An aluminium air pad must tilt freely on the end of its adjusting stud, which is a ball of 8 mm diameter; the part asked for lies between the two. It sits in a pocket of the pad, 12.7 mm in diameter and 5.5 deep, and the stud widens to 10 mm between 1 and 2 mm above the ball's centre. In some pads a disc spring, 12.5 outside and 6.2 inside, lies on the pocket's floor with its inner rim upward and carries the part. The stud presses with up to 1500 N in an emergency stop, and tilt is a fraction of a degree. The joint runs dry in an inspection room and must not dent, since a dent would shift the guide. 10,400 are needed a year.

A ball pressed straight into aluminium would dent it, so this disc spreads the load. A 90 degree cone, 7 mm wide at its mouth, centres the ball and touches it on a circle of 5.66 mm. At 1500 N that line carries 119 N/mm, a contact pressure of about 1050 MPa. Mild steel would yield; hardened 100Cr6 does not.

The disc is turned from bar, coned, parted off, hardened, and ground underneath so that it sits flat. Its 12.5 mm diameter leaves 0.1 all round in the pocket. The flat underside spreads 1500 N to about 13.5 MPa on the aluminium, and it also covers the disc spring's inner rim.

At 5 mm high it keeps 1.5 mm of steel under the cone's point. The ball's centre then stands 7.2 above the underside, so the stud's wider part stays 3 mm clear of the disc.

CAD program (build123d, mm):

```python
"""Ball seat."""

import math
from build123d import *

SEAT_D = 12.5
SEAT_H = 5
SEAT_CONE = 7
SEAT_APEX = SEAT_H - SEAT_CONE / 2


def outline(corners):
    """The face within corners (u, v) or (u, v, radius)."""
    points, turns = [Vector(*c[:2]) for c in corners], []
    for k, (here, corner) in enumerate(zip(points, corners)):
        if len(corner) < 3 or corner[2] <= 0:
            turns.append([here])
            continue
        back, on = (points[k - 1] - here).normalized(), (points[(k + 1) % len(points)] - here).normalized()
        half = math.acos(back.dot(on)) / 2
        reach = corner[2] / math.tan(half)
        turns.append([here + back * reach, here + (back + on).normalized() * corner[2] * (1 / math.sin(half) - 1), here + on * reach])
    edges = []
    for turn, after in zip(turns, turns[1:] + turns[:1]):
        if len(turn) == 3:
            edges.append(Edge.make_three_point_arc(*turn))
        if (after[0] - turn[-1]).length > 1e-6:
            edges.append(Edge.make_line(turn[-1], after[0]))
    face = Face(Wire(edges))
    return face if face.normal_at().Z > 0 else -face


def turned(profile, mode=Mode.ADD):
    """Revolves corners (r, z) about z."""
    revolve(Plane.XZ * outline(profile), axis=Axis.Z, mode=mode)


SEAT_PROFILE = [(0, 0), (SEAT_D / 2 - 0.3, 0), (SEAT_D / 2, 0.3), (SEAT_D / 2, SEAT_H - 0.3), (SEAT_D / 2 - 0.3, SEAT_H), (SEAT_CONE / 2, SEAT_H), (0, SEAT_APEX)]

with BuildPart() as seat:
    turned(SEAT_PROFILE)

result = seat.part
```
